Behind the base of a hand-worn sensor unit we need a case for battery and radio. Datum: the base's middle line, rear face and top; x to the little finger.

The base is 15.9 high, within 0.2, and reaches x 34. Fixings: two 1.7 mm screws from above at x 17 and 25, 6.5 forward of the rear face; one from below at x 30.2, 3.6 forward.

Inside go a board 36 long in x, 27.6 wide and 1 thick, its top 6.1 below datum, and under it a taped cell, 9.5 thick in all. Parts on the board stand up to 3.7 high; the radio's antenna lies at its rear edge, up to x 30. A two-wire lead leaves at the front, beside the lid. USB socket, slide switch and charge lamp face the little finger's side, 5.5, 15.5 and 22.8 behind the board's front edge. The other side is closed by a screwed lid, which also takes a USB plug's 35 N push through the board. Only the rear 4.8 of the board's end bear on the lid: from there to the front it is slotted, for a ledge of the board that passes through.

Stay within x 43 and 35 behind the base, so the wrist can bend. Indoor use; 100 a year.

Everything goes in from one side, so the box is a five-sided shell with its mouth toward the lid. I print it in ABS, standing on the closed side with the mouth up. Walls are 1.4 mm.

The board slides into grooves 1.3 mm high between rails on the front and rear walls. The cell hangs below it with 1 mm left to swell. The rear upper rail starts only beyond the radio module, to leave its antenna free.

Three square ribs, 3.2 mm wide, take the lid's screws. Two of them are at the rear, above and below the board, where the lid resists the USB push.

A 2.2 mm tab lies on the base and a 3.1 mm foot lies under it. The base's height may vary by 0.2 mm, so the tab is relieved by 0.3 mm between the box and its screws. It can then spring onto the base.

Windows for USB plug, switch and lamp go through the closed side. A notch at the mouth lets the battery lead be laid in.

CAD program (FreeCAD, mm):

```python
"""Rear box. The origin lies on the base's middle line and top, 31 in front of its rear face; y points forward and z up."""

import FreeCAD as App
import Part
from FreeCAD import Vector

EDGE = 0.5  # broken edges
SEAM_W = 0.6
REAR_SCREWS = [(-30.2, -27.4), (30.2, -27.4)]
TAB_SCREWS = [(17, -24.5), (25, -24.5)]
CASE_CLEAR = 2
CASE_HEAD = 3.6
CASE_BOSS = 4.2
LID_PILOT = 1.1
LID_SINK = 1.2
LID_SCREW_L = 5
SCREW_SINK, TAB_SINK, TIP_ROOM = 1.5, 1.4, 0.6
SADDLE_T = 3.1
GAP = 0.3
BOARD_T = 1
BOX_X, BOX_Y, BOX_Z, BOX_WALL = (-1, 39), (-62, -31.2), (-19, 2.2), 1.4
TAB_LEFT, TAB_FRONT = 12, -20
BOX_SEAM_X, BOX_SEAM_Y, BOX_SEAM_DEPTH = 28.4, -59.7, 0.2  # fine seams across its roof, and along the rear edge
BOX_FOOT_FRONT = -23
TAB_SEAT = TAB_SCREWS[0][1] - CASE_BOSS / 2  # behind this the tab stands clear of the cover, so that tab and foot spring onto the base
BOX_LID_T = 2.4
RADIO_TOP = -6.1
RAIL_W = 1
BOX_BOSS, BOX_SCREW_INSET = 3.2, 2.8
BOX_SCREWS = [(BOX_Y[0] + BOX_SCREW_INSET, BOX_Z[1] - BOX_SCREW_INSET), (BOX_Y[1] - BOX_SCREW_INSET, BOX_Z[1] - BOX_SCREW_INSET),
              (BOX_Y[0] + BOX_SCREW_INSET, BOX_Z[0] + BOX_SCREW_INSET)]  # the USB plug pushes the radio board against the lid, between the two rear screws
USB_AT = (34.7, -38.3)
SWITCH_AT = (35.7, -48.3)
MODULE_AT = (23.2, -44.4)
MODULE_W = 13.4
MODULE_H = 2.4
CHARGE_LAMP_AT, CHARGE_WINDOW_D = (35.8, -55.6), 2
LEAD_NOTCH_W, LEAD_NOTCH_Z = 2.2, (-4.8, -2.4)
USB_WINDOW = (8.4, 3.6)  # the USB Micro-B socket ends 1 inside the wall, where a plug has 1.3 to spare
SWITCH_TRAVEL = 2
X, Z = Vector(1, 0, 0), Vector(0, 0, 1)


def span(xs, ys, zs):
    """A block between two x, two y and two z."""
    sizes = [abs(b - a) for a, b in (xs, ys, zs)]
    return Part.makeBox(*sizes, Vector(min(xs), min(ys), min(zs)))


def rounded(block, axis, radius):
    """The block with its edges along the axis rounded."""
    edges = [e for e in block.Edges if abs((e.Vertexes[1].Point - e.Vertexes[0].Point).dot(axis)) > 0.01]
    return block.makeFillet(radius, edges)


def around(middle, size):
    return (middle - size / 2, middle + size / 2)


def box_section(xs, inset=0):
    block = span(xs, (BOX_Y[0] + inset, BOX_Y[1] - inset), (BOX_Z[0] + inset, BOX_Z[1] - inset))
    return rounded(block, X, 1 if inset == 0 else EDGE)


LID_INSIDE = BOX_X[0] + BOX_LID_T

inside = BOX_X[1] - BOX_WALL
box = box_section((LID_INSIDE, BOX_X[1]))
tab = rounded(span((TAB_LEFT, BOX_X[1]), (BOX_Y[1] - 2, TAB_FRONT), (0, BOX_Z[1])), Z, EDGE)  # the tab on the base's cover
foot = rounded(span((TAB_LEFT, BOX_X[1]), (BOX_Y[1] - 2, BOX_FOOT_FRONT), (BOX_Z[0], BOX_Z[0] + SADDLE_T)), Z, EDGE)  # the foot under its tray
box = box.fuse(tab).removeSplitter()
box = box.fuse(foot).removeSplitter()
box = box.makeChamfer(EDGE, [e for e in box.Edges if e.BoundBox.XMin > BOX_X[1] - 0.01 and e.CenterOfMass.y < BOX_Y[1] - 2])
box = box.cut(span((TAB_LEFT, BOX_X[1]), (BOX_Y[1], TAB_SEAT), (0, GAP)))  # the relief under the tab's root
box = box.cut(box_section((BOX_X[0], inside), BOX_WALL))

ribs = []  # rails for the radio board, and screw ribs
for wall, way in ((BOX_Y[0] + BOX_WALL, 1), (BOX_Y[1] - BOX_WALL, -1)):
    for z in (RADIO_TOP + GAP, RADIO_TOP - BOARD_T - RAIL_W):
        ribs.append(span((LID_INSIDE, inside), (wall, wall + way * RAIL_W), (z, z + RAIL_W)))
for y, z in BOX_SCREWS:
    ribs.append(span((LID_INSIDE, inside), around(y, BOX_BOSS), around(z, BOX_BOSS)))
box = box.multiFuse(ribs).removeSplitter()

antenna = span((LID_INSIDE, MODULE_AT[0] + MODULE_W / 2 + RAIL_W), (BOX_Y[0] + BOX_WALL, MODULE_AT[1]),
               (RADIO_TOP, RADIO_TOP + MODULE_H))  # the rear top rail begins beyond the module
box = box.cut(antenna)
for y, z in BOX_SCREWS:
    box = box.cut(Part.makeCylinder(LID_PILOT / 2, LID_SINK + LID_SCREW_L + TIP_ROOM - BOX_LID_T, Vector(LID_INSIDE, y, z), X))
lead = span((LID_INSIDE, LID_INSIDE + LEAD_NOTCH_W), (BOX_Y[1] - BOX_WALL, BOX_Y[1]), LEAD_NOTCH_Z)  # the battery lead is laid into this notch
box = box.cut(lead)

# for the USB plug, the switch's lever and the charge lamp
wall_x = (inside, BOX_X[1])
box = box.cut(rounded(span(wall_x, around(USB_AT[1], USB_WINDOW[0]), around(RADIO_TOP + 1.4, USB_WINDOW[1])), X, EDGE))
box = box.cut(span(wall_x, around(SWITCH_AT[1], 1.5 + SWITCH_TRAVEL + 2 * EDGE), around(RADIO_TOP + 1.8, 2.5)))
box = box.cut(Part.makeCylinder(CHARGE_WINDOW_D / 2, BOX_WALL, Vector(inside, CHARGE_LAMP_AT[1], RADIO_TOP + CHARGE_WINDOW_D / 2), X))

seam_z = (BOX_Z[1] - BOX_SEAM_DEPTH, BOX_Z[1])
box = box.cut(span(BOX_X, (BOX_SEAM_Y, BOX_SEAM_Y + SEAM_W), seam_z))
box = box.cut(span((BOX_SEAM_X, BOX_SEAM_X + SEAM_W), (BOX_SEAM_Y, TAB_FRONT), seam_z))
for x, y in TAB_SCREWS:
    box = box.cut(Part.makeCylinder(CASE_CLEAR / 2, BOX_Z[1], Vector(x, y, 0)))
    box = box.cut(Part.makeCylinder(CASE_HEAD / 2, TAB_SINK, Vector(x, y, BOX_Z[1] - TAB_SINK)))
rear_screw = Vector(*REAR_SCREWS[1], BOX_Z[0])
box = box.cut(Part.makeCylinder(CASE_CLEAR / 2, SADDLE_T, rear_screw))
box = box.cut(Part.makeCylinder(CASE_HEAD / 2, SCREW_SINK, rear_screw))

result = box.removeSplitter()
Part.show(result)
```
